In the frame of a spraying drone, the arms' bending moment reaches two 3 mm plates as a pull in their plane, up to 5.6 kN in each (430 N of thrust, 813 mm out, on plates 63 mm apart), and must not depend on bolt friction. At each M6 bolt, a part is needed that carries this pull between the plates and the pieces clamped between them. The holes are reamed to 10 mm through the whole stack, within 0.02 mm of their places; the stack is 66 mm thick from outer face to outer face, and the bolt must still clamp it, through 18 mm washers or other bolted pieces that cover both ends of the hole. It is wet with spray in service. With 24 in each aircraft, 7,200 are needed a year.

A plain tube round the bolt carries the shear and leaves the bolt free to clamp. Its outside is 9.94 mm: 0.06 mm of play lets it slide through several reamed pieces whose holes may each be 0.02 mm out of place. The bore is 6.2 mm, just clear of the M6 bolt.

That leaves 47 mm² of section. Should one sleeve take a plate's whole 5.6 kN, the shear is 5600 / 47.4 = 118 MPa, well within 7075-T6, so steel would only add weight.

The length is 65.8 mm, 0.2 mm less than the stack. The washer or piece over each end therefore presses on the plates first and not on the sleeve. It must not be left out: the M6 head is 10 mm across, no wider than the hole, and would press on the sleeve alone. Eight of the 24 sleeves stand in hollow beams, whose walls can give by 0.2 mm at most before the sleeve takes the rest of the bolt's pull. Bevels of 0.5 mm at both ends lead it into each hole.

It is turned from bar and drilled from both ends, as the bore is ten diameters deep, and then anodised.

CAD program (CadQuery, mm):

```python
"""Fitted sleeve."""

import cadquery as cq

LEAD_IN = 0.5
BEAM_H = 60
BEAM_TOP = BEAM_H / 2
SLEEVE_SHORT = 0.2
FITTED_D, FITTED_PLAY = 10, 0.06  # each piece's holes are reamed in one set-up on the mill, within 0.02 of their places
PLATE_T = 3
PLATE_TOP = BEAM_TOP + PLATE_T

FITTED_LENGTH, FITTED_R = 2 * PLATE_TOP - SLEEVE_SHORT, (FITTED_D - FITTED_PLAY) / 2
FITTED_SLEEVE = [(3.1, 0), (FITTED_R - LEAD_IN, 0), (FITTED_R, LEAD_IN), (FITTED_R, FITTED_LENGTH - LEAD_IN), (FITTED_R - LEAD_IN, FITTED_LENGTH),
                 (3.1, FITTED_LENGTH)]

result = cq.Workplane("XZ").polyline(FITTED_SLEEVE).close().revolve(360, (0, 0), (0, 1))
```
